A 17 litre pesticide tank for a spraying helicopter, 200 a year. It must empty fully through one outlet and keep its weight under the rotor's mast.

Datum: the mast's axis, z from the ground, x forward.
- Frame: 68 mm wide, underside at z = 270, running fore and aft over the tank. On its right the belt tensioner stands out to y = -48, at x = 71 to 87 and from z = 333 up to the pulley's underside. The hoops' saddles stand out to y = ±44 at the tank's ends.
- Main pulley with its belt: 142 mm across, underside at z = 350. The canopy's edge comes down to z = 348 at the front.
- Landing hoops: inner faces at x = ±155. On the rear one, bolt ends reach x = -146, at y = ±171, z = 200 and at y = ±160, z = 256.
- Supports: rails along x at y = ±66, z = 310, each with two rubber sleeves, 21.5 mm in diameter and 40 long, centred at x = ±115. They carry all 167 N of liquid and the tank's own 15 N or so, and hold the tank sideways too.
- Bought weld-on necks: two fillers (50 mm hole, 70 mm flange), one each side, clear of the pulley; one outlet (12 mm hole, 16 high) on the axis, ending at z = 69.

The operator must see the level from either side.

The frame leaves no room for a plain box, so the tank is a saddle: one body below and a lobe on each side of the frame. A 104 mm wide slot with its floor at z = 266 clears the frame.

HDPE stands pesticides and lets the necks be welded on. At 200 a year I choose rotational moulding, whose tool is cheap, with a 3.2 mm wall. Slot and grooves run along x, so that two mould halves can draw off that way. HDPE shrinks tight onto the cores that form them, 151 mm long in each half, and without draft these would not come out. So their faces have 1° of draft, opening towards both ends by 2.6 mm a face. The slot is 104 mm wide at mid-length and 109 mm at the ends. At the middle of the sleeves the grooves are 20 mm high and their backs 152 mm apart, or the sleeves would no longer hold the tank sideways; at mid-length, where only the bare 9.5 mm rail passes, they are 16 mm high.

The body is 302 x 376 mm, from z = 85 to 344. Below z = 197 it narrows to a 96 x 130 mm sump, with slopes of about 38° or more that drain to it. With a flat bottom in the sump, and flat tops on the grooves inside the lobes, a film 1 mm deep would keep about 13 ml in the tank. So the bottom falls 3° towards a 40 mm flat for the outlet neck's 38 mm flange, and the grooves' tops fall 3° away from the slot. About 1 ml still stays on that flat. By estimate the tank holds 17.4 litres.

Grooves 20 mm high in the lobes' inner walls squeeze the 21.5 mm sleeves, which hold the tank without straps. The fillers stand at y = ±128, outside the pulley. Eleven level marks are moulded into each side.

The part in CadQuery (millimetres):

```python
"""Tank."""

import cadquery as cq

HOOP_Z = 310
TANK_L, TANK_W, TANK_CORNER, TANK_TOP, TANK_KNEE, TANK_FLOOR, TANK_WALL = 302, 376, 75, 344, 197, 85, 3.2
SUMP, TANK_EDGE = (96, 130, 36), 9
SLOT_HALF = 52
SLOT_FLOOR = 266
RAIL_Y = 66
RAIL_GROOVE = 20
FILLER_Y = 128
FILLER_HOLE = 50
OUTLET_HOLE = 12
OUTLET_FLAT = 40
CUSHION_X = 115  # middle of the rails' rubber sleeves
DRAFT, FALL = 0.0175, 0.0524  # slopes of 1 and 3 degrees
TICKS, TICK_Z0, TICK_STEP = 11, 220, 11
SIDES = (-1, 1)


def outline(corners):
    """A sketch through corners (x, y, radius)."""
    sketch = cq.Sketch().polygon([c[:2] for c in [*corners, corners[0]]])
    for x, y, r in corners:
        if r:
            sketch = sketch.vertices(cq.selectors.NearestToPointSelector((x, y, 0))).fillet(r).reset()
    return sketch


def rounded_rect(length, width, radius, z):
    """A level sketch of a rectangle with round corners, at height z."""
    return cq.Sketch().rect(length, width).vertices().fillet(radius).reset().moved(cq.Location((0, 0, z)))


def saddle(x, inset):
    """Section at x of the slot, its grooves and all above the lobes. It widens towards the tank's ends, so that the mould's cores draw off."""
    flare, reach = DRAFT * abs(x), RAIL_GROOVE / 2 + DRAFT * (abs(x) - CUSHION_X) + inset  # reach: from the rail's axis to the groove's faces
    wall, deep, top = SLOT_HALF + flare + inset, RAIL_Y + reach, TANK_TOP - inset
    half = [(wall, SLOT_FLOOR - flare - inset, 8 + inset), (wall, HOOP_Z - reach, 11 - inset), (deep, HOOP_Z - reach, 5 + inset),
            (deep, HOOP_Z + reach - FALL * reach, 5 + inset), (wall, HOOP_Z + reach + FALL * (RAIL_Y - wall), 11 - inset),  # the groove's top drains away from the slot
            (wall, top, 11 - inset), (TANK_W, top, 0), (TANK_W, top + 30, 0)]
    plane = cq.Plane(origin=(x, 0, 0), xDir=(0, 1, 0), normal=(1, 0, 0))
    return outline(half + [(-y, z, r) for y, z, r in half[::-1]]).moved(cq.Location(plane))


def tank_body(inset=0.0):
    """The saddle tank's outside, or with inset the room in it. Its lobes hang on the rails by two grooves."""
    low, flat, end = TANK_FLOOR + inset, OUTLET_FLAT / 2, TANK_L / 2 + 1
    knee = TANK_KNEE + 0.4 * inset
    sump = rounded_rect(SUMP[0] - 0.8 * inset, SUMP[1] - 0.8 * inset, SUMP[2] - 0.4 * inset, low)
    plan = rounded_rect(TANK_L - 2 * inset, TANK_W - 2 * inset, TANK_CORNER - inset, knee)
    body = (
        cq.Workplane("XY")
        .placeSketch(sump, plan)
        .loft(ruled=True)
        .faces(">Z")
        .wires()
        .toPending()
        .extrude(TANK_TOP - TANK_KNEE + 10)
    )
    body = body.edges().filter(lambda e: abs(e.Center().z - knee) < 0.01).fillet(40 - inset)
    body = body.faces("<Z").edges().fillet(20 - inset)

    # the bottom falls to the outlet's flat
    fall = (
        cq.Workplane("XZ")
        .polyline([(0, low - FALL * flat), (100, low + FALL * (100 - flat)), (100, low - 9), (0, low - 9)])
        .close()
        .revolve(360, (0, 0, 0), (0, 1, 0))
    )
    slot = cq.Workplane("XY").placeSketch(*[saddle(x, inset) for x in (-end, 0, end)]).loft(ruled=True)
    body = body.cut(fall).cut(slot)

    # the edges of both ends, and the lobes' outer top edges
    def on_rim(e):
        box, center = e.BoundingBox(), e.Center()
        return box.zmin > SLOT_FLOOR - 10 and abs(center.y if box.xlen > 1 else center.x) > 100

    body = body.edges().filter(on_rim).fillet(TANK_EDGE - inset)
    if not inset:
        # level ticks, engraved in the mould
        ticks = (
            cq.Workplane("XY")
            .pushPoints([(0, s * TANK_W / 2, TICK_Z0 + k * TICK_STEP) for s in SIDES for k in range(TICKS)])
            .box(36, 1.4, 2.5)
        )
        body = body.union(ticks)
    return body


fillers = (
    cq.Workplane("XY", origin=(0, 0, TANK_TOP))
    .pushPoints([(0, s * FILLER_Y) for s in SIDES])
    .circle(FILLER_HOLE / 2)
    .extrude(-5)
)
outlet = cq.Workplane("XY", origin=(0, 0, TANK_FLOOR)).circle(OUTLET_HOLE / 2).extrude(5)

result = tank_body().cut(tank_body(TANK_WALL)).cut(fillers).cut(outlet)
```
